Two of these upright plates, 20 apart, form a quadcopter's body. Points are (y aft, z up) from the floor under the rotor centre.

- Hub plate, z 56 to 59: rests on you near y 0; slotted for you ahead of y -25.5 and behind 17.7. Arms and brace lie on it, up to z 69.5 and within 10.6 of y 0 where you stand.
- Camera cage: 8 mm bushings at (-25.5, 72.5) and (-65.5, 72.5); a 20 mm strap crosses between them.
- Pilot's camera: M2 at (-81, 55.5), with 2 mm peg holes 4.8 either side.
- Boards enter sideways: y -23 to 23, z 29.5 to 49.5; transmitter below, y -17.5 to 23.5, from z 14.5.
- Landing bar: 2.5 thick, top z 11.5, y -14 to 7.2.
- Battery rail: M3 at y 23.5, 53 and 82.5, z 65.5; top z 69.5; two straps.
- M3 at (±39.5, 50.5) and (-20.5, 4.3); cover nut at (30.5, 31). The cover's hook catches behind an edge of yours at y -21, z 16 to 21.

Each plate carries 20 N from the camera and 11 N from the battery, and lands on its lower edge. With only the battery it must not tip backward. 300 yearly.

One flat plate can hold all these points in line, so it is routed from 3 mm phenolic laminate, about 188 long and 80 high. Every hole goes straight through, and the same plate serves left and right.

The lower edge is a keel from y -50.5 to 47, carried well aft because the battery sits there. Two lugs hold the cage bushings in reamed 8 mm seats, with 2.8 mm of wall at the pivot and 3.3 mm at the lock. The hollow between them lets the strap through.

The board window is 37 high. It is 45 long at the bottom, for the transmitter and the cover's hook, and 48 to 51 above, which leaves the boards at least 1 mm at each end. The bar's slot is 2.8 high, and the bar bears on its upper edge.

Under the pivot the notch for the hub runs on forward. That leaves a catch 0.3 above the hub plate, which holds the body if its normal fastening breaks.

The part in FreeCAD (millimetres):

```python
"""Side plate, lying flat: X is the brief's y (aft), Y its z (up), and the thickness runs along Z."""

import math
import FreeCAD as App
import Part
from FreeCAD import Vector

M3_CLEAR = 3.2
M2_CLEAR = 2.2
CLINCH_HOLE = 4.2
PLAY = 0.3  # beside a sheet, whose thickness strays by 0.2, and beside a print
INSIDE_R = 1.5  # smallest inside corner of a routed plate, but for the bar's slot, whose ends of 1.4 take a 2.5 mm cutter
STRAP_SLOT = (21, 3)  # for 20 mm straps
PLATE_T = 3
BRACE_T = 2.5
ARM_T = 8
DECK_Z = 56
ARM_Z = DECK_Z + PLATE_T
BRACE_Z = ARM_Z + ARM_T
BRACE_TOP = BRACE_Z + BRACE_T
POST_Y = 19.5  # ends of the side plates' notch for the hub
CATCH_Y, CATCH_Z, CATCH_R = -26.5, ARM_Z + PLAY, 2.6  # the notch runs on under the pivot, so that a catch of each side plate reaches over the hub plate and backs up the fastening at y -39.5
RAIL_Y, RAIL_PITCH, RAIL_Z, RAIL_TOP = 23.5, 29.5, 65.5, BRACE_TOP
RAIL_POSTS = [(RAIL_Y + k * RAIL_PITCH, RAIL_Z) for k in range(3)]
KEEL_Z = 4.3
BROW_POST, CHIN_POST, LEG_POST = (-16.5, 68.5), (-51, KEEL_Z), (-20.5, KEEL_Z)
JOIN_POST, HEEL_POST = (39.5, 50.5), (45, KEEL_Z)
FRAME_POSTS = [BROW_POST, CHIN_POST, HEEL_POST]
JOIN_POSTS = [JOIN_POST, (-JOIN_POST[0], JOIN_POST[1])]
CLAD_POSTS = [LEG_POST, *RAIL_POSTS]
PIVOT = (-25.5, 72.5)
LOCK_R = 40
LOCK = (PIVOT[0] - LOCK_R, PIVOT[1])
CAGE_STRAP, HOLLOW_HALF = (-45, 67.2), 7.5  # the camera strap's slot, in line with the hollow between the side plates' lugs
BUSH_SEAT = 8
EYE = (-81, 55.5)
PEG_D = 2
PEG_R = 4.8
PEG_ANGLE = 150
BAR_Z, BAR_T = 9, 2.5
BAR_TOP = BAR_Z + BAR_T
BAR_NOSE = -14
BAR_REAR = 7.2
ESC, VIDEO_UNIT = (44, 46, 8), (29, 29, 13)  # a 55 to 65 A speed controller lies on top, and a flight controller of up to 38 x 42 under it
STACK_POST_L = 6
STACK_WASHER = (7, 0.5)  # ISO 7089 M3
STACK_H = 20
STACK_TOP = DECK_Z - STACK_POST_L - STACK_WASHER[1]
ADAPTER_T = 2
ADAPTER_Z = STACK_TOP - STACK_H - ADAPTER_T
BAY_AIR = 1
BAY_Y, BAY_TOP, BAY_SILL = ESC[1] / 2 + BAY_AIR, STACK_TOP + BAY_AIR, ADAPTER_Z - VIDEO_UNIT[2] - BAY_AIR
ESC_FLOOR = STACK_TOP - ESC[2] - BAY_AIR
SILL_FRONT, TAB_Y = -21, 27  # the window's edge at the cover's hook, and behind the controller's battery tabs
KEEL_END = (47, 8, 8)  # the keel runs on under the battery, so that the aircraft stands without its camera
SIDE_ROUNDS = [
    (-50.5, 6, 6), KEEL_END, (57.5, 47, 9), (72, 48.5, -5), (85, 61, 8), (93.5, 61, 1.2), (92, 64.3, -2), (90.7, RAIL_TOP - 1.3, 1.3), (POST_Y + 4, RAIL_TOP - 4, 4),
    (POST_Y - INSIDE_R, DECK_Z + 0.7, -INSIDE_R), (14.5, DECK_Z - 1, 1), (-14.5, DECK_Z - 1, 1),
    (CATCH_Y, CATCH_Z - CATCH_R, -CATCH_R), (-POST_Y - 1, CATCH_Z + 1, 1), (INSIDE_R - POST_Y, 62, -INSIDE_R),
    (*BROW_POST, 5), (*PIVOT, 6.8), (CAGE_STRAP[0] + HOLLOW_HALF, 70.5, -5), (CAGE_STRAP[0] - HOLLOW_HALF, 70.5, -5), (*LOCK, 7.3),
    (-95, 92, -25), (-81.5, 56.5, 12.3), (-84, 51.7, 9), (-79, 28.5, -14)]
BOARD_WINDOW = [(SILL_FRONT, BAY_SILL, 2), (BAY_Y, BAY_SILL, 2), (BAY_Y, 36, 4), (TAB_Y, ESC_FLOOR - 1, 3), (TAB_Y, BAY_TOP, INSIDE_R),
                (-BAY_Y, BAY_TOP, INSIDE_R), (-BAY_Y, 27, 4), (SILL_FRONT, 23, 4)]  # the whole stack slides in through it
NOSE_WINDOW = [(-56.8, 26, INSIDE_R), (-53.5, 26, INSIDE_R), (-53.5, 34, 8), (-45, 43, 3), (-45, 49.5, 2.5), (-66, 49.5, 2.5), (-56.8, 34, 8)]
CHIN_WINDOW = [(-45, 13.5, 2), (-39.5, 13.5, 2), (-39.5, 28, 2), (-45, 28, 2)]
NOSE_SLOT_AT, NOSE_SLOT = (-58.5, 56.5), (18, 5)
SIDE_STRAPS = [((CHIN_POST[0] + LEG_POST[0]) / 2, 5.2), *((RAIL_Y + k * RAIL_PITCH, 64.5) for k in (0.5, 1.5))]
ACCESSORY_D, ACCESSORY_HOLES = 3, [(51, 58.5), (58, 52), (64, 52), (80, 58), (-83.5, 51)]
TIE_HOLES = [(-73.5, 71.5), (-32.5, 24)]
SHROUD_SCREW = (30.5, 31)


def outline(corners):
    """A face from corners (x, y, radius)."""
    arcs = []
    for before, (x, y, r), after in zip(corners[-1:] + corners[:-1], corners, corners[1:] + corners[:1]):
        corner = Vector(x, y, 0)
        back = (Vector(before[0], before[1], 0) - corner).normalize()
        ahead = (Vector(after[0], after[1], 0) - corner).normalize()
        half = back.getAngle(ahead) / 2
        inward = (back + ahead).normalize()
        reach = r / math.tan(half)
        arcs.append((corner + back * reach, corner + inward * (r / math.sin(half) - r), corner + ahead * reach))
    edges = []
    for arc, following in zip(arcs, arcs[1:] + arcs[:1]):
        edges.append(Part.Arc(*arc).toShape())
        edges.append(Part.LineSegment(arc[2], following[0]).toShape())
    return Part.Face(Part.Wire(edges))


def belt(rounds):
    """A face whose edge runs anticlockwise along rounds (x, y, radius) and the tangents between them."""
    tangents = []
    for (x0, y0, r0), (x1, y1, r1) in zip(rounds, rounds[1:] + rounds[:1]):
        heading = math.atan2(y1 - y0, x1 - x0) - math.asin((r1 - r0) / math.hypot(x1 - x0, y1 - y0))
        out = Vector(math.sin(heading), -math.cos(heading), 0)
        tangents.append((Vector(x0, y0, 0) + out * r0, Vector(x1, y1, 0) + out * r1, heading))
    edges = []
    for (start, end, heading), (following, _, next_heading), (x, y, r) in zip(
            tangents, tangents[1:] + tangents[:1], rounds[1:] + rounds[:1]):
        # left around a positive radius, right around a negative one
        turn = (next_heading - heading) % math.copysign(2 * math.pi, r)
        middle = heading + turn / 2
        edges.append(Part.LineSegment(start, end).toShape())
        edges.append(Part.Arc(end, Vector(x + r * math.sin(middle), y - r * math.cos(middle), 0), following).toShape())
    return Part.Face(Part.Wire(edges))


def slot(at, length, width):
    """A face with round ends, of the given overall length along X."""
    x, y = at
    reach = (length - width) / 2
    return belt([(x - reach, y, width / 2), (x + reach, y, width / 2)])


def holes(points, diameter):
    """Cylinders through the plate."""
    return [Part.makeCylinder(diameter / 2, PLATE_T + 2, Vector(x, y, -1)) for x, y in points]


bar_slot = BAR_T + PLAY
openings = [outline(window) for window in (BOARD_WINDOW, NOSE_WINDOW, CHIN_WINDOW)]
openings.append(slot(NOSE_SLOT_AT, *NOSE_SLOT))
openings += [slot(at, *STRAP_SLOT) for at in SIDE_STRAPS]
openings.append(slot(((BAR_NOSE + BAR_REAR) / 2, BAR_TOP - bar_slot / 2),
                     BAR_REAR - BAR_NOSE + PLAY + bar_slot, bar_slot))  # the crossbar bears on its upper edge

cutters = []
for face in openings:
    face.translate(Vector(0, 0, -1))
    cutters.append(face.extrude(Vector(0, 0, PLATE_T + 2)))

cutters += holes(FRAME_POSTS + JOIN_POSTS + CLAD_POSTS, M3_CLEAR)
cutters += holes([PIVOT, LOCK], BUSH_SEAT)
cutters += holes([SHROUD_SCREW], CLINCH_HOLE)
cutters += holes(ACCESSORY_HOLES, ACCESSORY_D)
cutters += holes([EYE], M2_CLEAR)
pegs = [(EYE[0] + PEG_R * math.cos(math.radians(angle)), EYE[1] + PEG_R * math.sin(math.radians(angle)))
        for angle in (PEG_ANGLE, PEG_ANGLE + 180)]
cutters += holes(pegs, PEG_D)
cutters += holes(TIE_HOLES, PEG_D)

plate = belt(SIDE_ROUNDS).extrude(Vector(0, 0, PLATE_T))
result = plate.cut(cutters)
Part.show(result)
```
